A cryopump stack of about 75 kg hangs behind a high-vacuum chamber, and a short duct, one per machine and 20 a year, joins the chamber's round wall to the stack's ISO-K320 flange. Measured backward from the chamber's upright axis, the wall has an outside radius of 292 mm and is 6 mm thick; the flange, 17 mm thick with a bore of 318 mm, has its face at 439 mm and takes the duct 4 mm deep into its back; and a flat baffle ring, 317.8 mm across, must sit square inside the duct with its front at 230 mm. The stack's centre lies about 623 mm back, room air presses on the outside with 0.1 MPa and pushes the stack toward the chamber with 8 kN, and gas must pass through the full bore.

A plain round tube, 324 mm outside and 3 mm thick, keeps the flange's 318 mm bore open all the way.

Outside pressure could buckle it. Even a long tube of this section holds to 2E(t/D)³ / (1 − ν²) = 0.34 MPa, over three times the load, and this one is short and held at both ends. The stack's weight adds little: 75 × 9.81 × 380 mm = 280 N·m on 243,000 mm³, or 1.2 MPa.

Both ends are cut square, 196 mm apart. At the sides of the duct the chamber's inner face curves forward to 236 mm from the axis, so an end at 230 mm stands inside the wall all round. That saves a saddle cut, and gives the baffle ring a flat end to line up with.

The maker rolls it from a strip of stainless 304 and welds the seam. It is then welded to wall and flange.

The model, in CadQuery:

```python
"""Pump neck, along z: z = 0 is its chamber end, 230 mm behind the chamber's upright axis, and z runs backward to the flange."""

import cadquery as cq

ISO_K = {200: (240, 12, 213, 3.9), 320: (370, 17, 318, 5.6)}  # ISO 1609: outside, thickness, recess, web of the ring
NECK_D = 324
NECK_WALL = 3
NECK_Y = 230
NECK_FACE_Y = 439


def tube(d, wall, length):
    return cq.Workplane("XY").circle(d / 2).circle(d / 2 - wall).extrude(length)


def make_pump_neck():
    return tube(NECK_D, NECK_WALL, NECK_FACE_Y - ISO_K[320][1] + 4 - NECK_Y)


result = make_pump_neck()
```
